Pump pulses would shake the pointer of this pressure gauge and tire its pressure tube. A removable throttle in the inlet damps them.

- Seat: floor of a recess 4.4 mm wide and 0.8 mm deep in the end of the stem's 6 mm spigot
- Below the seat: plain 3 mm bore for 1 mm, then M3x0.5 down to 7.2 mm, then a 2.5 mm passage
- The spigot stands 3 mm beyond the stem's sealing face. The gauge cock's port is clear for 5 mm behind its washer
- Medium: compressed air or cooling water up to 60 °C, 0.3 MPa steady, 0.5 MPa at times
- If the tube bursts, the inflow must be small against an 18 mm relief opening in the case
- Fitters take it out with a screwdriver to clear it
- Needed: 20,000 a year

The throttle has to be narrow, yet easy to remove and clean. It is a slotted M3 screw, cold headed in brass, which suits air and water.

The orifice is 0.6 mm. That is 1/17 of the area of the 2.5 mm passage, and 1/900 of the relief opening. From the tip, a 1.2 mm bore runs 4.5 mm up through the thread. This leaves only 2.5 mm to drill at 0.6 mm, about four diameters; a single small bore up to the slot would be 7 mm long.

The 3.8 mm head seats on the recess floor. Under it, a plain neck of 2.7 mm diameter and 0.8 mm length stands in the plain bore, so the thread's end cannot hold the head off its seat.

The head is 2.5 mm high and stands 1.7 mm out of the spigot, with its whole slot in the open for the screwdriver. It ends 4.7 mm from the sealing face, inside the port's clear 5 mm.

CAD program (FreeCAD, mm):

```python
"""Restrictor."""

import FreeCAD as App
import Part
from FreeCAD import Vector

RECESS_D = 4.4
INLET_THREAD = 3
RESTRICTOR = [(INLET_THREAD, 4.5), (2.7, 0.8), (3.8, 2.5)]  # (diameter, length) of thread, neck and head
ORIFICE_D, OUTLET_D = 0.6, 1.2
DRIVE_W, DRIVE_DEPTH = 0.6, 0.8  # screwdriver slots


def stepped(steps, z=0):
    """A round piece of (diameter, length) steps from z upward."""
    pieces = []
    for d, length in steps:
        pieces.append(Part.makeCylinder(d / 2, length, Vector(0, 0, z)))
        z += length
    return pieces[0].multiFuse(pieces[1:]).removeSplitter()


thread, neck, head = (length for _, length in RESTRICTOR)
bottom = -thread - neck
restrictor = stepped(RESTRICTOR, bottom)
restrictor = restrictor.cut(Part.makeCylinder(ORIFICE_D / 2, head - bottom, Vector(0, 0, bottom)))
restrictor = restrictor.cut(Part.makeCylinder(OUTLET_D / 2, thread, Vector(0, 0, bottom)))
slot = Part.makeBox(RECESS_D, DRIVE_W, DRIVE_DEPTH, Vector(-RECESS_D / 2, -DRIVE_W / 2, head - DRIVE_DEPTH))
restrictor = restrictor.cut(slot)

result = restrictor
Part.show(result)
```
